This seal keeps rain out of a drone's battery room, at the front edge of the lift-off canopy.

- It lies on a flat plastic ramp. With y aft and z up from the body's centre, the ramp passes through y = -155, z = 42.7 and rises 25° toward the nose.
- The hull's skin crosses the ramp in an arch: about 111 mm to each side at z = 43.2, and y = -227, z = 76.3 at the crown. The surface is supplied. The ramp's edge is rounded to 3.5 mm there, so its flat begins about 2 mm inside the arch.
- The canopy's edge, a 1.7 mm wall flush with that skin, stops 2 mm above the ramp.
- At the ramp's foot the side seals take over: 3 mm foam on the level deck at z = 42.7, beginning at y = -154.
- At the crown a latch block, 28 mm wide, is screwed to the ramp just inside the seal and notched to fit over its inner edge, 9.5 mm from the skin.
- It stays on the ramp when the canopy comes off, and mustn't stand proud of the skin.
- 100 a year.

The canopy stops 2 mm short of the ramp, so 3 mm foam is squeezed by a third. That closes small errors in two formed plastic edges and still lets hand knobs pull the canopy down.

The ramp is flat, so the gasket is a flat arch, laser-cut from sheet and glued on. No die is needed at this volume.

Its outer edge follows the skin 1.5 mm inside. Over the 2 mm gap the skin leans inward by 1.5 mm at the crown, so an inset of 0.5 mm would leave the squeezed foam about 0.8 mm proud there. At 1.5 mm the foam is level with the canopy's outer edge at the crown. On the flanks the skin leans in by as little as half of that, and the foam lies up to 0.75 mm inside the canopy's outer edge, which still bears on it by 1 mm. The inner edge lies 9.5 mm from the skin, where the latch block expects it. The seal is 8 mm wide, so the 1.7 mm canopy edge lands on foam even when it sits a few millimetres inward. The feet are cut off straight. If they stopped on the ramp at z = 43.2, they would end at y = -156.1, which leaves a gap of 2 mm to the side seal at each corner where rain gets in. So each foot is 3.2 mm longer than that: it bends onto the deck, runs 2 mm along it to y = -153 and presses 1 mm into the side seal's end.

The part in CadQuery (millimetres):

```python
"""Front gasket, drawn flat: z = 0 is the ramp's face.

The origin lies on the body's centre line at the body's y = -212.5, z = 69.5; y runs aft, down the ramp.
"""

import math
import cadquery as cq

WALL = 1.7
BACK = ((-384, 34, 8, 2.8, 0), (-340, 58, 24, 3, 0), (-300, 78, 40, 3.3, 0), (-260, 96, 59, 3.6, 1), (-220, 108, 80, 3.8, 9),
        (-180, 113, 102, 3.6, 25), (-140, 114, 117, 3.4, 42), (-80, 114, 125, 3.3, 56), (0, 114, 124, 3.3, 60), (80, 113, 120, 3.3, 56),
        (140, 110, 117, 3.4, 43), (200, 103, 114, 3.8, 21), (260, 93, 113, 4.6, 4), (350, 72, 110, 5.5, 0))
HULL_LEAN = 0.15
BACK_SKIRT = 42
SHOULDER_END = 300
RAMP_Y, RAMP_ANGLE = -155, 25  # the canopy's seam climbs toward the nose from here
GASKET_T = 3
GASKET_W = 8
GASKET_INSET = 1.5  # as far as the skin leans in over the canopy's gap at the crown
GASKET_FOOT = 2  # each foot runs on so far past the ramp, bends onto the deck and presses on the side seal's end
LATCH_SCREW_Z = 69.5
PLATE_T = 3.5
PLATE_GAP = 45
PLATE_OUT = PLATE_GAP / 2 + PLATE_T
DECK_POST = 15
DECK_Z = PLATE_OUT + DECK_POST + WALL


def row_at(rows, x):
    """The row at x, on a curve that passes through the rows and never overshoots them."""
    k = max(i for i in range(len(rows) - 1) if rows[i][0] <= x + 1e-9)
    step = rows[k + 1][0] - rows[k][0]
    t = (x - rows[k][0]) / step

    def slope(i, c):
        p, q = ((rows[j + 1][c] - rows[j][c]) / (rows[j + 1][0] - rows[j][0]) for j in (max(i - 1, 0), min(i, len(rows) - 2)))
        return 2 * p * q / (p + q) if p * q > 0 else 0

    return [(1 - t) ** 2 * ((1 + 2 * t) * rows[k][c] + t * step * slope(k, c))
            + t * t * ((3 - 2 * t) * rows[k + 1][c] + (t - 1) * step * slope(k + 1, c)) for c in (1, 2, 3, 4)]


def skin_point(rows, x, turn, lean, skirt):
    """A point of the section at x: a full ellipse whose flanks lean in and whose foot flares out to the chine."""
    half, height, full, flare = row_at(rows, x)
    c, s = math.cos(turn), math.sin(turn)
    reach = (abs(c) ** full + abs(s) ** full) ** (-1 / full)
    z = height * reach * s
    return cq.Vector(x, (half - lean * z + flare * math.exp(-z / skirt * (z / skirt + 0.9))) * reach * c, z)


def ramp_at(z):
    """Where the ramp passes that height."""
    return RAMP_Y - (z - DECK_Z) / math.tan(math.radians(RAMP_ANGLE))


lean = math.radians(RAMP_ANGLE)
ramp = cq.Plane(origin=(0, ramp_at(LATCH_SCREW_Z), LATCH_SCREW_Z), xDir=(1, 0, 0), normal=(0, math.sin(lean), math.cos(lean)))
foot = DECK_Z - GASKET_FOOT * math.sin(lean)  # drawn flat, as if the ramp ran on below the deck

_, height, full, _ = row_at(BACK, ramp_at(foot))
first, spots = math.atan(((height / foot) ** full - 1) ** (-1 / full)), []
for j in range(25):
    z = foot
    for _ in range(20):
        point = skin_point(BACK, ramp_at(z), first + (math.pi - 2 * first) * j / 24, HULL_LEAN, BACK_SKIRT)
        z = (z + point.z) / 2
    spot = ramp.toLocalCoords(cq.Vector(point.y, point.x, point.z))
    spots.append(cq.Vector(spot.x, spot.y, 0))
skin_line = cq.Edge.makeSpline(spots)


def inside(by):
    """Points that far inside the skin's line."""
    return [skin_line.positionAt(j / 24) + skin_line.tangentAt(j / 24).cross(cq.Vector(0, 0, 1)) * by for j in range(25)]


outer, inner = inside(GASKET_INSET), inside(GASKET_INSET + GASKET_W)
below_feet = (
    cq.Workplane("XY")
    .center(0, spots[0].y + GASKET_W)
    .rect(2 * SHOULDER_END, 2 * GASKET_W)
    .extrude(GASKET_T)
)
gasket = (
    cq.Workplane("XY")
    .spline(outer)
    .lineTo(inner[-1].x, inner[-1].y)
    .spline(inner[-2::-1], includeCurrent=True)
    .close()
    .extrude(GASKET_T)
    .cut(below_feet)
)

result = gasket
```
